This part covers a linear module's carriage and keeps its sealing strip from lifting. Heights are from the floor, lengths from the carriage's middle. The load sits on six pads, 13 x 7.5 mm, at 0 and ±26 along, ±21 across, tops at 60; between them are seats at 57.1 with M3 threads at ±13, ±20.5. The carriage is 49.5 mm wide and 65 long. The 31 mm steel strip crests at 54.4, falls from ±19.5 and lies flat at 48.8 by ±44, sliding through at 300 mm/s. Fixed side covers reach 49. In an overrun, strip clamps 50.7 high come within 42 mm of the middle, and a block 55 high within 57.5 mm. A grease nipple in one side, at 5 mm along and height 52, must stay reachable. We make 1,000 modules a year.

The strip rubs on this part, so it is moulded in acetal, which slides well on steel. It is 113 mm long, enough to cover the strip's whole hump. Its ends reach 56.5 mm from the middle, which leaves 1 mm at the block in an overrun; a cover of 115 mm reaches 57.5 mm, just where the block comes, and leaves no gap. Its lower edge at 51.2 passes 0.5 mm over the clamps.

Two cross ribs at ±41 mm hang down to 49.2, just above the strip where it lands. They hold it down there and stop short of the clamps, in an overrun by only 0.2 mm.

The roof is 2.2 mm thick, to take countersunk M3 heads, and rests on the carriage's seats. Its top is at 59.3, so the pads stand 0.7 mm proud through windows with 0.2 mm of play, and the load never touches plastic. The skirt is 1.3 mm thick with 1° of draft.

A 21 mm notch in each side opens the way to the nipple. The ends narrow and slope down as noses.

CAD program (CadQuery, mm):

```python
"""Carriage cover."""

import cadquery as cq

CLEAR = {2.5: 2.9, 3: 3.4, 4: 4.5}
SINK = 2.24  # ISO 10642 head, in diameters
SEAT_Z = 48.7
PAD_Z, PAD_L, PAD_W, PAD_PITCH, PAD_Y = 60, 13, 7.5, 26, 21
COVER_L, COVER_W, COVER_LOW, COVER_TOP, COVER_WALL, COVER_SKIRT, COVER_DRAFT = 113, 53, 51.2, 59.3, 2.2, 1.3, 1  # the length leaves 1 mm at the block in an overrun
COVER_SHOULDER_X, COVER_NOSE_Y, COVER_SLOPE_X, COVER_NOSE_Z, COVER_EDGE = 44.5, 20, 42, 56, 0.7
COVER_SEAT_Z = COVER_TOP - COVER_WALL
COVER_NOTCH_L, COVER_NOTCH_Z, WINDOW_PLAY = 21, 55.5, 0.2
COVER_SCREWS = [(x, y) for x in (-PAD_PITCH / 2, PAD_PITCH / 2) for y in (-20.5, 20.5)]
SUNK = 0.1
PRESSER_X, PRESSER_T, PRESSER_Y, PRESSER_Z = 41, 1.5, 15, 49.2  # keeps the strip from lifting, and clears its clamps at a bumper's full squeeze
PADS = [(k * PAD_PITCH, s * PAD_Y) for k in (-1, 0, 1) for s in (-1, 1)]


def symmetric(half):
    """Corners (u, v, radius) of a whole outline, from those of its right half, listed from the bottom up."""
    return [*half, *[(-u, *rest) for u, *rest in reversed(half)]]


def outline(workplane, corners):
    wire = cq.Wire.makePolygon([cq.Vector(c[0], c[1], 0) for c in corners], close=True)
    for u, v, radius in (c for c in corners if len(c) == 3):
        corner = min(wire.Vertices(), key=lambda p: (p.X - u) ** 2 + (p.Y - v) ** 2)
        wire = wire.fillet2D(radius, [corner])
    return workplane.newObject([wire.moved(workplane.plane.location)]).toPending()


COVER_OUTLINE = symmetric([(COVER_SHOULDER_X, -COVER_W / 2, 4), (COVER_L / 2, -COVER_NOSE_Y, 2), (COVER_L / 2, COVER_NOSE_Y, 2), (COVER_SHOULDER_X, COVER_W / 2, 4)])


def cover_body(skirt, wall):
    """The carriage cover's outside, or with skirt and wall its room."""
    roof = symmetric([(COVER_L / 2, SEAT_Z), (COVER_L / 2, COVER_NOSE_Z - wall), (COVER_SLOPE_X, COVER_TOP - wall, 20)])
    body = outline(cq.Workplane("XY", origin=(0, 0, COVER_LOW)), COVER_OUTLINE)
    if skirt:
        body = body.offset2D(-skirt)
    return body.extrude(PAD_Z - COVER_LOW, taper=COVER_DRAFT).intersect(
        outline(cq.Workplane("XZ"), roof).extrude(COVER_W, both=True)
    )


def top_rim(edge):
    box = edge.BoundingBox()
    return box.zmin > COVER_LOW + 1 and box.ylen < COVER_W - 5


def cover_skin():
    windows = (
        cq.Workplane("XY", origin=(0, 0, COVER_SEAT_Z))
        .placeSketch(
            cq.Sketch()
            .push(PADS)
            .rect(PAD_L + 2 * WINDOW_PLAY, PAD_W + 2 * WINDOW_PLAY)
            .reset()
            .vertices()
            .fillet(0.3)
        )
        .extrude(PAD_Z - COVER_SEAT_Z, taper=-COVER_DRAFT)
    )
    return (
        cover_body(0, 0)
        .edges()
        .filter(top_rim)
        .fillet(COVER_EDGE)
        .cut(windows)
        .copyWorkplane(cq.Workplane("XY", origin=(0, 0, COVER_TOP)))
        .pushPoints(COVER_SCREWS)
        .cskHole(CLEAR[3], SINK * 3 + 2 * SUNK, 90)
    )


notch = symmetric([(COVER_NOTCH_L / 2 + 0.2, COVER_LOW), (COVER_NOTCH_L / 2, COVER_NOTCH_Z, 1)])
pressers = (
    cq.Workplane("XY", origin=(0, 0, COVER_SEAT_Z))
    .pushPoints([(-PRESSER_X, 0), (PRESSER_X, 0)])
    .rect(PRESSER_T + 0.2, 2 * PRESSER_Y)
    .extrude(PRESSER_Z - COVER_SEAT_Z, taper=0.6)
)
cover = (
    cover_skin()
    .cut(cover_body(COVER_SKIRT, COVER_WALL))
    .cut(outline(cq.Workplane("XZ"), notch).extrude(COVER_W, both=True))
    .union(pressers)
    .faces("<Z")
    .edges("|Y")
    .fillet(0.6)
)

result = cover
```
